Spray mist must not creep under the canopy of an agricultural multicopter. A seal is needed between the canopy's flange and the flat plate below it.

Given, from the plate's centre in mm:
- plate and flange share an oval outline, 308 x 410 (superellipse, exponent 2.6);
- the flange's underside is flat for about 9.5 mm inward, then bends up into a 286 x 388 dome;
- four arms leave the canopy at 45° to the plate's axes, through tunnels about 53 mm wide at the foot, which interrupt the flange; there a foam seal round each arm stands on this gasket;
- the flange is 1.1 mm plastic, held by six M3 screws at (±148.5, 0) and (±45, ±196);
- round each screw a 6 mm stop, 2 mm high, sets the gap;
- the canopy is removed often, and the seal should stay on the plate.

200 a year.

The flange is thin plastic on six widely spaced screws, so a firm seal would lift it between them. I use soft closed-cell foam, which soaks up no spray, closes with little force and follows a wavy flange.

The stops fix the gap at 2 mm. Foam 3 mm thick is squeezed by a third there, which leaves some spring where the flange bows up.

The ring is 11.5 mm wide and covers nearly the whole flat of the flange; its inner 2.5 mm lie under the bend. Its outer edge stays 0.5 mm inside the rim, so it doesn't show or catch. Six 6 mm holes fit round the stops; at the side screws 2 mm of foam still runs outside the hole, so the seal is unbroken. The ring also runs on across the four tunnels: no flange presses on it there, but the arms' seals stand on it and close the openings.

It is cut by laser in one piece, which avoids joints that could leak and needs no die. It is glued to the plate and stays there when the canopy comes off.

The part in FreeCAD (millimetres):

```python
"""Gasket."""

import math
import FreeCAD as App
import Part
from FreeCAD import Vector

BODY_W, BODY_L = 154, 205
FULLNESS = 2.6
GASKET_FREE = 3
GASKET_W = 12
RIM_SCREWS = [(BODY_W - 5.5, 0), (5.5 - BODY_W, 0)] + [(x, y) for x in (-45, 45) for y in (-196, 196)]


def through(points, d, top):
    return [Part.makeCylinder(d / 2, top, Vector(x, y, 0)) for x, y in points]


def oval(w, front, rear):
    """The body's outline at one height: a full oval."""
    full = lambda v: math.copysign(abs(v) ** (2 / FULLNESS), v)
    turns = [math.radians(a) for q in range(0, 360, 90) for a in (q, q + 6, q + 17, q + 31, q + 45, q + 59, q + 73, q + 84)]
    points = [Vector(w * full(round(math.sin(t), 9)), (rear - front) / 2 + (rear + front) / 2 * full(round(math.cos(t), 9)), 0) for t in turns]
    curve = Part.BSplineCurve()
    curve.interpolate(Points=points, PeriodicFlag=True)
    return Part.Face(Part.Wire([curve.toShape()]))


# drawn unsqueezed
outer, inner = [
    oval(BODY_W - inset, BODY_L - inset, BODY_L - inset).extrude(Vector(0, 0, GASKET_FREE))
    for inset in (0.5, GASKET_W)
]
gasket = outer.cut(inner)
for hole in through(RIM_SCREWS, 6, GASKET_FREE):
    gasket = gasket.cut(hole)

result = gasket
Part.show(result)
```
